- Last gear of a conveyor drive: it turns the output shaft at 36.5 rpm with 206 Nm, peaks of 330 Nm, both ways round, for 15,000 hours in splashed oil.
- Datum: the output shaft's axis and the shoulder against which the gear is pressed.
- Mating pinion: 15 teeth, normal module 1.75, pressure angle 20°, helix 8° right-hand, profile shift +0.35. It lies 68.04 mm from the axis, with teeth from 1 to 33 mm.
- Shaft seat: 48.05 mm, on a hollow shaft with a 30.2 mm bore, with a parallel key 14 × 9 × 25 mm sunk 5.5 mm below the 48 mm line, its middle at 17 mm.
- Behind the gear a sleeve, 20 mm long, fills the way to a bearing at 52 mm.
- Yearly need: 20,000.

Pinion and centre distance settle the tooth count: 2 × 68.04 × cos 8° / 1.75 - 15 = 62. The helix is left-hand and the profile shift -0.35, which balances the pinion's.

At 330 Nm the teeth carry 330 / 0.0548 = 6.0 kN. They are 30 mm wide, 1 mm inside the pinion's ends on both sides, so a small axial error does not shorten the contact. The blank of 16MnCr5 is forged with its hole, turned, hobbed, broached and case hardened. Then the bore is ground, since hardening can distort it by as much as the press fit's 0.05 mm, and so are the flanks.

The hub is 32 mm long, which is what the sleeve leaves. It is 66 mm across and stands 2 mm ahead of the teeth, to meet the shoulder.

A 48 mm bore on the 48.05 mm seat gives a press fit. By estimate its friction alone holds over 500 Nm, so the key is a safeguard. The keyway leaves 0.3 mm over the key, which therefore cannot push the gear off centre.

CAD program (FreeCAD, mm):

```python
"""Output wheel."""

import FreeCAD as App
import Part
from FreeCAD import Vector
from math import acos, atan, cos, degrees, pi, radians, sin, tan

STAGES = [(1, 14, 53, 20), (1.25, 16, 56, -21.8), (1.75, 15, 62, 8)]  # module, pinion, wheel, the pinion's helix
PINION_SHIFT, BACKLASH, PRESSURE_ANGLE = 0.35, 0.1, 20


def pitch_radius(module, teeth, helix):
    return module * teeth / 2 / cos(radians(helix))


def around(centre, radius, angle):
    return (centre[0] + radius * cos(radians(angle)), centre[1] + radius * sin(radians(angle)))


LEAD_IN = 0.5
WHEELS = [(16, 28, (140.2, 156), (142, 154)), (20, 32, (184, 203), (185, 200)), (48, 66, (151, 183), (153, 183))]
KEYS = [(5, 5, 12, 3, 148.3), (6, 6, 16, 3.5, 193.7), (14, 9, 25, 5.5, 168)]  # DIN 6885 A: width, height, length, depth in the shaft, middle along the drive, where the output shaft's shoulder lies at 151
KEY_PLAY = 0.3


def turned(points):
    """The profile (radius, z), revolved about z."""
    corners = [Vector(r, 0, z) for r, z in points]
    profile = Part.Face(Part.makePolygon(corners + corners[:1]))
    return profile.revolve(Vector(0, 0, 0), Vector(0, 0, 1), 360)


def gear(stage, wheel):
    """Module, teeth, helix and shift of a stage's pinion or wheel."""
    module, pinion_teeth, wheel_teeth, helix = STAGES[stage]
    return (module, wheel_teeth, -helix, -PINION_SHIFT) if wheel else (module, pinion_teeth, helix, PINION_SHIFT)


def tip_diameter(module, teeth, helix, shift):
    return 2 * (pitch_radius(module, teeth, helix) + module * (1 + shift))


def twist(module, teeth, helix, shift):
    """Degrees that a tooth turns on each millimetre along the axis."""
    return degrees(tan(radians(helix)) / pitch_radius(module, teeth, helix))


def toothed(module, teeth, helix, shift, start, end):
    """Helical involute teeth from z = start to end; at the start one of them points along x."""
    radius = pitch_radius(module, teeth, helix)
    pressure = atan(tan(radians(PRESSURE_ANGLE)) / cos(radians(helix)))
    tip, root, base = tip_diameter(module, teeth, helix, shift) / 2, radius - module * (1.25 - shift), radius * cos(pressure)
    involute = lambda angle: tan(angle) - angle
    thick = (pi / 2 + 2 * shift * tan(radians(PRESSURE_ANGLE))) / teeth - BACKLASH / 4 / radius + involute(pressure)
    half = lambda r: degrees(thick - involute(acos(min(base / r, 1))))
    radii, pitch = [root + (tip - root) * k / 5 for k in range(6)], 360 / teeth
    point = lambda r, angle: Vector(*around((0, 0), r, angle), start)

    def spline(points):
        curve = Part.BSplineCurve()
        curve.interpolate(points)
        return curve.toShape()

    edges = []
    for middle in (k * pitch for k in range(teeth)):
        edges += [spline([point(r, middle - half(r)) for r in radii]),
                  Part.Arc(point(tip, middle - half(tip)), point(tip, middle), point(tip, middle + half(tip))).toShape(),
                  spline([point(r, middle + half(r)) for r in radii[::-1]]),
                  Part.Arc(point(root, middle + half(root)), point(root, middle + pitch / 2), point(root, middle + pitch - half(root))).toShape()]

    turn = twist(module, teeth, helix, shift)
    spine = Part.Wire([Part.makeLine(Vector(0, 0, start), Vector(0, 0, end))])
    guide = Part.makeHelix(360 / abs(turn), end - start, 1, 0, turn < 0)
    guide.translate(Vector(0, 0, start))
    sweep = Part.BRepOffsetAPI.MakePipeShell(spine)
    sweep.setAuxiliarySpine(guide, False, 0)
    sweep.add(Part.Wire(edges))
    sweep.build()
    sweep.makeSolid()
    return sweep.shape()


def bore_profile(d, length, lead=LEAD_IN):
    return [(d / 2 + lead, 0), (d / 2, lead), (d / 2, length - lead), (d / 2 + lead, length)]


def keyway_top(stage):
    return WHEELS[stage][0] / 2 - KEYS[stage][3] + KEYS[stage][1] + KEY_PLAY


stage = 2

bore, hub, (origin, hub_end), (start, end) = WHEELS[stage]
length = hub_end - origin
body = toothed(*gear(stage, True), start - origin, end - origin)
body = body.fuse(Part.makeCylinder(hub / 2, length)).removeSplitter()
body = body.cut(turned([(0, 0), *bore_profile(bore, length), (0, length)]))
width = KEYS[stage][0]
body = body.cut(Part.makeBox(keyway_top(stage), width, 3 * length, Vector(0, -width / 2, -1.5 * length)))

result = body
Part.show(result)
```
